A steered wheel module needs its end of travel signalled at 111° and stopped dead at 115°, to each side. This part does both from the standing ring above, while the plate below turns. Places are given with the wheel straight: angles from the way the travel motor points, along the wheel's axle, and radii from the steering axis.

- Standing ring: flat underside, bore 156 mm, with eight M4 threads on a 198 mm circle (first at 22.5°) and holes for two 8 mm pins at radius 95, ±124°.
- Turning plate: 5.5 mm below that underside. Its 12 mm stop pin stands at radius 85, 0°, and ends 0.3 mm short of the underside.
- Two switch rollers on the plate, at ±19°; at rest they reach in to radius 113.7.
- An inner ring of radius 76 turns inside.
- At straight ahead a 60 mm pinion, centred at radius 137.5 and 49°, must pass downward.
- Stop load: 3.8 kN, or 9 kN if run in at speed.
- 400 a year.

One flat profile can do both jobs, so this is laser-cut S355 plate, 4 mm thick, which leaves 1.5 mm over the turning plate.

The outer edge runs at radius 112.5, clear of the rollers. A roller at 19° meets 130° of the cam after 111° of steering, so the edge climbs between 128.5° and 132° to radius 115.5 and lifts the roller by 1.8 mm.

Inside, a lug reaches in to radius 77.5 on the far side, 1.5 mm clear of the inner ring. Each end is hollowed to a 6.1 mm radius and cups the pin, so the blow spreads. At 9 kN over 11 x 3.3 mm the pressure is 248 MPa, below the steel's yield.

The two pins take the blow and the screws only clamp; their heads are countersunk to stay out of the gap. A flat at 106 mm, square to the 49° direction, lets the pinion past with 1.5 mm to spare.

The model, in CadQuery:

```python
"""Cam ring.

The steering axis is z, upward, and x points the way the travel motor does.
z = 0 is the cam's underside, over the turning plate; its top, z = 4, lies against the standing ring's underside.
"""

import math
import cadquery as cq


def at_angle(radius, angle, centre=(0, 0)):
    return (centre[0] + radius * math.cos(math.radians(angle)), centre[1] + radius * math.sin(math.radians(angle)))


def polar(diameter, count, start=0, centre=(0, 0)):
    return [at_angle(diameter / 2, start + k * 360 / count, centre) for k in range(count)]


CLEARANCE = {2.5: 2.9, 3: 3.4, 4: 4.5, 5: 5.5, 6: 6.6, 8: 9}  # ISO 273 medium
COUNTERSINK = 2.24  # times the thread, for ISO 10642 heads
STEER_LIMIT = 115  # to each side, at the hard stops
STEER_MODULE = 2.5
RING_TEETH = 88
RING_TIP_D = STEER_MODULE * (RING_TEETH + 2)
CAM_T, CAM_BORE = 4, 184
CAM_FLAT = 106  # with the wheel straight ahead, the steering pinion passes it downward
CAM_HOLES = polar(198, 8, 22.5)
CAM_DOWELS = [at_angle(95, 124), at_angle(95, -124)]
CAM_DOWEL = 8
LOBE_R, LOBE_FROM, LOBE_FULL = 115.5, 128.5, 132  # trips the switches at 111 degrees
STOP_R = 85
STOP_PIN = 12
LUG_R, LUG_FROM, LUG_SEAT_R = 77.5, STEER_LIMIT + 1.5, 6.1  # each end of the lug cups the pin closely
LUG_SEATS = [at_angle(STOP_R, side * (STEER_LIMIT - math.degrees((LUG_SEAT_R - STOP_PIN / 2) / STOP_R))) for side in (1, -1)]
PINION_ANGLE = 49


def cam_blank():
    base, bore = RING_TIP_D / 2, CAM_BORE / 2
    blank = (
        cq.Workplane("XY")
        .moveTo(*at_angle(base, -LOBE_FROM))
        .threePointArc((base, 0), at_angle(base, LOBE_FROM))
        .lineTo(*at_angle(LOBE_R, LOBE_FULL))
        .threePointArc((-LOBE_R, 0), at_angle(LOBE_R, -LOBE_FULL))
        .close()
        .moveTo(*at_angle(bore, -LUG_FROM))
        .threePointArc((bore, 0), at_angle(bore, LUG_FROM))
        .lineTo(*at_angle(LUG_R, LUG_FROM))
        .threePointArc((-LUG_R, 0), at_angle(LUG_R, -LUG_FROM))
        .close()
        .extrude(CAM_T)
    )
    seats = cq.Workplane("XY").pushPoints(LUG_SEATS).circle(LUG_SEAT_R).extrude(CAM_T)
    flat = (
        cq.Workplane("XY")
        .box(base, base, CAM_T, centered=(False, True, False))
        .translate((CAM_FLAT, 0, 0))
        .rotate((0, 0, 0), (0, 0, 1), PINION_ANGLE)
    )
    return blank.cut(seats).cut(flat)


# the holes are symmetric about x, so they read the same from below
cam = (
    cam_blank()
    .faces("<Z")
    .workplane(origin=(0, 0, 0))
    .pushPoints(CAM_HOLES)
    .cskHole(CLEARANCE[4], COUNTERSINK * 4, 90)
    .pushPoints(CAM_DOWELS)
    .hole(CAM_DOWEL)
)

result = cam
```
